Behind a servo motor's winding lies a wiring board that joins twelve coils to three phase leads. This task is its blank: outline and holes; the copper is laid out separately. Datum: motor axis, tooth 0 at 0°, a tooth every 30°, counted anticlockwise as seen from behind.

- Coil wires, 0.53 mm, stand upright 24.35 mm out along each tooth, 1.7 mm to either side. They end 1.5 mm above the insulator's seat for the board.
- Guides on the insulator, 1.2 mm across and 2 mm high, at radius 24.9 mm, at 0°, 150° and 210°. They must engage before the wires do.
- Three phase leads, 1.2 mm over their insulation, come up from the front at 105°, outside radius 23 mm. They are soldered on the rear face.
- Resin is cast round it afterwards, as a ring 53 mm outside and 32.5 mm inside; a bearing boss passes through the middle.
- 60,000 a year.

Twenty-four wires and three leads meet in a flat ring, so the part is an FR4 board, 1 mm thick, routed and drilled. It is 51 mm outside and 33 mm inside, which leaves 1 mm of resin outside it and about 0.25 mm inside.

Coil holes are 0.9 mm, so each 0.53 mm wire has almost 0.2 mm of room a side when all 24 enter together. About 0.6 mm of board remains outside them.

The guides run in open notches 1.3 mm wide, with 0.05 mm a side. Their uneven spacing allows one angle only, as long as the board is right side up. Being 2 mm high, 0.5 mm more than the wires, they can locate the board before it drops over the wires.

At 105° a notch 7 mm wide reaches in to radius 21.6 mm. The phase leads are drawn through it after the board is soldered, then bend inward over the rear face. Their three 1.2 mm holes are staggered, two at 20.2 mm along that line and one at 18.4 mm, which spreads the joints.

Turned over and set by hand, the board also drops over the guides and all 24 wires. The wide notch then lies at 255°, and the phase leads at 105° are shut out, which shows only after soldering. So the board is set through a ring, which the model builds apart from the blank, as setting_tool, in its place round the board. Before the frame goes on, the ring is stood on the rim of the stator core, 5.4 mm in front of the board, with a 3 mm skirt round the core. It takes its angle from the core, by a key in the single notch in the core's rim at 240°; anywhere else the key holds it 3 mm too high, which shows before a board is put in. At 105° it has a finger, 6 mm wide and outside radius 22 mm, that stands in the wide notch. The finger rises 4 mm above the board's seat, 2 mm more than the guides, so the board meets it first; its 0.5 mm a side leaves the exact angle to the guides. Once the board is seated, the ring lifts off rearward. A board put on that finger upside down has its guide notches at 0°, 60° and 210°, so it lands on the guide at 150° and can't seat.

The model, in CadQuery:

```python
"""Connection board, drawn as seen from behind: z = 0 is the board's front face, and z runs rearward."""

from math import cos, radians, sin
import cadquery as cq

SLOTS = 12
SLOT_OUT = 24.2
PEG_TEETH = (0, 5, 7)
LINER = 0.2
SLIT_Y = 1.7
GUIDE_R = 24.9
WIRE_OD = 0.6
RING_T = 1
RING_OD = 51
RING_ID = 33
COIL_HOLE = 0.9
GUIDE_NOTCH = 1.3
PHASE_SLOT, PHASE_NOTCH_W, PHASE_NOTCH_R, PHASE_HOLE = 3.5, 7, 21.6, 1.2  # the leads come up between teeth 3 and 4
PHASE_SPOTS = [(20.2, -2.6), (18.4, 0), (20.2, 2.6)]  # U, V, W: along that slot's middle, and across it


def turn(point, angle):
    c, s = cos(radians(angle)), sin(radians(angle))
    return (point[0] * c - point[1] * s, point[0] * s + point[1] * c)


TEETH = [k * 360 / SLOTS for k in range(SLOTS)]
COIL_OUT = SLOT_OUT - LINER
COIL_ENDS = [(COIL_OUT + WIRE_OD / 2 + 0.05, y) for y in (-SLIT_Y, SLIT_Y)]  # start and finish
PHASE_TURN = PHASE_SLOT * 360 / SLOTS
COIL_HOLES = [turn(end, a) for a in TEETH for end in COIL_ENDS]
PHASE_PADS = [turn(p, PHASE_TURN) for p in PHASE_SPOTS]


def make_connection_board():
    """The board, with a notch for each guide and a wide one that the phase leads are drawn through."""
    board = (
        cq.Workplane("XY")
        .circle(RING_OD / 2)
        .circle(RING_ID / 2)
        .pushPoints(COIL_HOLES)
        .circle(COIL_HOLE / 2)
        .pushPoints(PHASE_PADS)
        .circle(PHASE_HOLE / 2)
        .extrude(RING_T)
    )
    guide_notch = cq.Workplane("XY").center(GUIDE_R + 1, 0).slot2D(2 + GUIDE_NOTCH, GUIDE_NOTCH).extrude(RING_T)
    for k in PEG_TEETH:
        board = board.cut(guide_notch.rotate((0, 0, 0), (0, 0, 1), TEETH[k]))
    # the setting tool's finger stands in the wide notch, so that a board turned over can't seat
    phase_notch = (
        cq.Workplane("XY")
        .center(PHASE_NOTCH_R + 5, 0)
        .rect(10, PHASE_NOTCH_W)
        .extrude(RING_T)
        .edges("|Z")
        .fillet(0.5)
        .rotate((0, 0, 0), (0, 0, 1), PHASE_TURN)
    )
    return board.cut(phase_notch)


result = make_connection_board()
```
